- Five needed a year.
- Passes torque from a small outrunner's bell to the drum around it, at 12,500 rpm.
- Datum: the bell's top face, on the motor axis.
- Bell: two M2 threads 5 mm apart, either side of a stub shaft 1.5 mm thick and 2 mm long.
- Drum: two opposite slots, 5.6 mm wide, starting 10 mm from the axis and ending 11.8 out, with 1.3 mm corners at their outer ends. They reach to 2.2 mm above the datum; beyond that the drum is open.
- Torque: 12 mN m, both ways.
- The drum has its own bearings and bends when it hits. None of that movement may reach the motor.

A flat bar does this: it pushes on the drum at both ends and is free to shift in the slots. It is 23 mm long and 5 wide, so it has 0.3 mm of play all round, and the drum can move that far before the bar binds in the slots. The force is small: 12 N mm at about 10.8 mm radius on two ends is 0.6 N each. When the drum shifts across the bar, one end drives alone, and the motor's bearings take its 1.1 N sideways.

At 3 mm thick it fills the 2.2 mm depth of the slots and covers the stub shaft, which sits in a 1.6 mm centre hole. Two 2.2 mm holes take the screws into the bell.

I cut it from aluminium 6061 sheet by laser and drill it in a jig. It weighs about 0.85 g, a third of the same bar in steel, which matters for balance if it sits slightly off centre. The ends have 1 mm corners.

The part in build123d (millimetres):

```python
"""Drive dog."""

from build123d import *

M2_CLOSE = 2.2
T_MOUNT_PITCH = 5
DOG_L, DOG_W, DOG_T, DOG_R, DOG_PILOT_D = 23, 5, 3, 1, 1.6

with BuildPart() as dog:
    with BuildSketch():
        RectangleRounded(DOG_L, DOG_W, DOG_R)
    extrude(amount=DOG_T)
    Hole(DOG_PILOT_D / 2)
    with GridLocations(T_MOUNT_PITCH, 0, 2, 1):
        Hole(M2_CLOSE / 2)

result = dog.part
```
